A soldering belt must slip off sideways toward the machine's doors, so one upright frame on its far side carries the whole table, about 43 kg centred 95 mm from the frame's face; 200 a year serve two mirror-image tracks. From the idler's axis, 175.5 mm above a steel deck, the driven roller lies at x = 1520 mm with a gearhead of 40 mm pilot, the idler's 17 mm axle needs 6 mm of adjustment each way, a suction box is fixed at x = 128 and 1392 mm, z = -7 mm, its 25 mm hose nipple is at x = 820 mm, and three pinch rollers on M8 studs sit at x = 444, 523 and 602 mm, z = 59.7 mm. Six heater cartridges with heads 16 mm across slide in over the frame at z = 31.5 mm, and their leads run down to a box at its foot.

Everything hangs on one side, so the frame is a single plate, 15 mm thick and 1,592 mm long, with no second support to block the belt. It is laser-cut from 6061, finished on a router and drilled along its edges in a jig. The gearhead's screws have counterbores on both faces, so one piece fits either track.

Three M8 screws come up through the deck into its lower edge. The overhung 420 N load each with about 420 x 95/7.5/3 = 1.8 kN, which M8 carries easily.

The top edge drops to z = 13 mm between the rollers, so cartridges can be drawn out above it. It rises to 72 mm only where the pinch rollers are screwed in. Holes of 8 mm lead the heater leads down inside the plate into three windows, from where they reach the box. The idler's axle slides in a slot 29 mm long, set by a screw through the frame's end.

The part in FreeCAD (millimetres):

```python
"""Solder frame."""

import FreeCAD as App
import Part
from FreeCAD import Vector

Y = Vector(0, 1, 0)
CELL = 156
CELL_GAP = 2
PITCH = CELL + CELL_GAP
RIBBON_T = 0.2
LINE_Z = 1035
WAIST = (765, 795)
DECK_T = 20
DECK_Z = WAIST[1] + DECK_T
LARGE_HEAD_PILOT = 40
ROLLER_BEARING_BORE = 17
PLACE_X = 2300
ROLLER_D = 88
TAKE_UP = 6
SOLDER_X, SOLDER_SPAN, SOLDER_BELT_T = PLACE_X + 3 * PITCH, 1520, 0.5
SOLDER_BELT_X = (SOLDER_X - SOLDER_SPAN / 2, SOLDER_X + SOLDER_SPAN / 2)
SOLDER_AXIS_Z = LINE_Z - SOLDER_BELT_T - ROLLER_D / 2
HEATING_PLATE = (3 * PITCH - 2, 186, 25)
INSULATOR_T = 6
SOLDER_FRAME_T = 15
FRAME_BOSS = 36
FRAME_WINDOW, FRAME_WINDOW_PITCH = (90, 500), 470
BOX_TOP = ROLLER_D / 2 - HEATING_PLATE[2] - INSULATOR_T
HOLD_X = [PLACE_X + PITCH * (1 + i / 2) for i in range(3)]
HOLD_D = 30
HOLD_Z = LINE_Z + RIBBON_T + HOLD_D / 2 - SOLDER_AXIS_Z


def extruded(edges):
    """A closed outline at y = -SOLDER_FRAME_T / 2, extruded through the frame."""
    return Part.Face(Part.Wire(edges)).extrude(Y * SOLDER_FRAME_T)


def prism(corners):
    """An outline of (x, z) or (x, z, radius), extruded."""
    points = [Vector(c[0], -SOLDER_FRAME_T / 2, c[1]) for c in corners]
    bends = []
    for i, corner in enumerate(corners):
        point = points[i]
        if len(corner) == 2:
            bends.append((point,))
            continue
        radius = corner[2]
        back = (points[i - 1] - point).normalize()
        ahead = (points[(i + 1) % len(points)] - point).normalize()
        inward = (back + ahead).normalize()
        cos_half = inward.dot(ahead)
        sin_half = (1 - cos_half ** 2) ** 0.5
        setback = radius * cos_half / sin_half
        bends.append((point + back * setback,
                      point + inward * (radius / sin_half - radius),
                      point + ahead * setback))
    edges = []
    for i, bend in enumerate(bends):
        edges.append(Part.LineSegment(bends[i - 1][-1], bend[0]).toShape())
        if len(bend) == 3:
            edges.append(Part.Arc(*bend).toShape())
    return extruded(edges)


def slab(x, z, radius):
    """A rectangle with round corners, extruded."""
    return prism([(x[0], z[0], radius), (x[1], z[0], radius), (x[1], z[1], radius), (x[0], z[1], radius)])


def take_up_slot(x):
    radius = (ROLLER_BEARING_BORE + 0.1) / 2
    y = -SOLDER_FRAME_T / 2
    low, high = x - TAKE_UP, x + TAKE_UP
    return extruded([
        Part.LineSegment(Vector(low, y, -radius), Vector(high, y, -radius)).toShape(),
        Part.Arc(Vector(high, y, -radius), Vector(high + radius, y, 0), Vector(high, y, radius)).toShape(),
        Part.LineSegment(Vector(high, y, radius), Vector(low, y, radius)).toShape(),
        Part.Arc(Vector(low, y, radius), Vector(low - radius, y, 0), Vector(low, y, -radius)).toShape(),
    ])


# Carries the belt from one side, so that it slips off toward the doors; counterbored on both faces, it serves either track
# The counterbores and all holes for screws, studs, hose nipple and heater leads are left undrawn
span, foot, boss = SOLDER_SPAN, DECK_Z - SOLDER_AXIS_Z, FRAME_BOSS
first, last = HOLD_X[0] - 14 - SOLDER_BELT_X[0], HOLD_X[-1] + 14 - SOLDER_BELT_X[0]
piece = prism([(-boss, foot), (span + boss, foot), (span + boss, boss, 20), (span - boss, boss, 8), (span - 60, BOX_TOP, 12),
               (last, BOX_TOP, 12), (last, HOLD_Z + 12, 10), (first, HOLD_Z + 12, 10), (first, BOX_TOP, 12),
               (60, BOX_TOP, 12), (boss, boss, 8), (-boss, boss, 20)])
for i in range(3):
    piece = piece.cut(slab([x + FRAME_WINDOW_PITCH * i for x in FRAME_WINDOW], (foot + 35, -60), 20))
piece = piece.cut(Part.makeCylinder(LARGE_HEAD_PILOT / 2, SOLDER_FRAME_T, Vector(span, -SOLDER_FRAME_T / 2, 0), Y))
piece = piece.cut(take_up_slot(0))

result = piece
Part.show(result)
```
